This lid closes a steering gearbox and carries its servo; 80 a year. Origin on the steering axis, y toward the servo.

Below: the housing's top, x ±37, y −37 to 78, corners of 8 mm. It has M5 threads at (±28, −28) and (±24.75, 69.75), and 4 mm dowels at (±31, 45) that rise 7 mm. Its gear room is open at the top: 33 mm in radius about the origin, and from there 40 mm wide to a round end about (0, 45). The rest is solid.

Above: the servo on (0, 45), with a 60 mm square flange, a 50 mm pilot 3 mm deep, and M5 holes at (±24.75, 20.25) and (±24.75, 69.75). Its pinion, 33 mm across, is fitted first. It meshes with a gear on the origin, so the 45 mm centre distance depends on this lid.

An 18 mm spindle passes through the origin and needs an 18 × 26 × 4 mm lip seal. Steering torque peaks at 14 N·m. Rain and spray; lids must interchange.

Since the lid sets the gears' centre distance, I mill it from 6061 plate and finish the servo's bore and both dowel holes in one set-up. The left dowel fits a 4 mm hole. The right one sits in a slot 4.04 mm wide and 5.04 mm long that points at the first, so it fixes the angle and forgives the spacing.

The plate is 8 mm thick. The dowels rise 7 mm and lie partly under the servo's flange, so they must end below the top face. The seal's 26 mm seat goes 4 mm down and leaves a 4 mm shoulder round a 20 mm hole.

The 50 mm bore goes right through, so the servo drops in with its pinion on. Its two outer screws pass through 5.5 mm holes into the housing. The two inner ones stand over the gear room, so they get M5 threads in the lid itself. The outline follows the housing. Anodising keeps the weather off.

CAD program (OpenSCAD, mm):

```openscad
// Steering lid. Laid on liquid gasket, as the servo is on it.

$fn = 96;
eps = 0.01;

SIDES = [-1, 1]; // left, right, seen from above with y up the page
SLAB = 8;
CLEAR_M5 = 5.5;
LEAD_IN = 0.5;
HOUSING_HALF = 37;
HOUSING_BACK = 78;
HOUSING_CORNER = 8;
MODULE = 1.5;
GEAR_TEETH = 40;
PINION_TEETH = 20;
SERVO_Y = MODULE * (GEAR_TEETH + PINION_TEETH) / 2;
SERVO_PILOT = 50;
SERVO_BOLT = 70 / 2 * cos(45);
SERVO_SCREWS_SHORT = [for (s = SIDES) [s * SERVO_BOLT, SERVO_Y - SERVO_BOLT]];
SERVO_SCREWS_LONG = [for (s = SIDES) [s * SERVO_BOLT, SERVO_Y + SERVO_BOLT]];
LID_SCREWS = [for (s = SIDES) [s * 28, -28]];
LID_DOWELS = [for (s = SIDES) [s * 31, SERVO_Y]];
// one dowel locates the lid; the other only clocks it, with this play each way along a slot
DOWEL_SLOT_W = 4.04;
DOWEL_SLOT_PLAY = 0.5;
LID_SEAL = [18, 26, 4];

module discs(points, d) {
    for (p = points)
        translate(p) circle(d = d);
}

// Chamfers both mouths of an upright bore.
module lead_ins(d, bottom, top) {
    for (end = [[bottom, 0], [top, 1]])
        translate([0, 0, end[0]])
            mirror([0, 0, end[1]])
                translate([0, 0, -eps])
                    cylinder(h = LEAD_IN + 0.1 + eps, r1 = d / 2 + LEAD_IN + eps, r2 = d / 2 - 0.1);
}

module gear_case() {
    translate([-HOUSING_HALF, -HOUSING_HALF])
        offset(r = HOUSING_CORNER) offset(delta = -HOUSING_CORNER)
            square([2 * HOUSING_HALF, HOUSING_HALF + HOUSING_BACK]);
}

module dowel_slot() {
    hull()
        for (s = SIDES)
            translate(LID_DOWELS[1] + [s * DOWEL_SLOT_PLAY, 0])
                circle(d = DOWEL_SLOT_W);
}

module seal_seat() {
    r = LID_SEAL[1] / 2;
    rotate_extrude()
        polygon([
            [0, SLAB - LID_SEAL[2]],
            [r, SLAB - LID_SEAL[2]],
            [r, SLAB - LEAD_IN],
            [r + LEAD_IN + eps, SLAB + eps],
            [0, SLAB + eps]
        ]);
}

module lid() {
    difference() {
        linear_extrude(SLAB)
            difference() {
                gear_case();
                discs([[0, SERVO_Y]], SERVO_PILOT);
                discs([[0, 0]], LID_SEAL[0] + 2);
                discs(concat(LID_SCREWS, SERVO_SCREWS_LONG), CLEAR_M5);
                discs(SERVO_SCREWS_SHORT, 5);
                discs([LID_DOWELS[0]], 4);
                dowel_slot();
            }
        translate([0, SERVO_Y, 0]) lead_ins(SERVO_PILOT, 0, SLAB);
        seal_seat();
    }
}

lid();
```
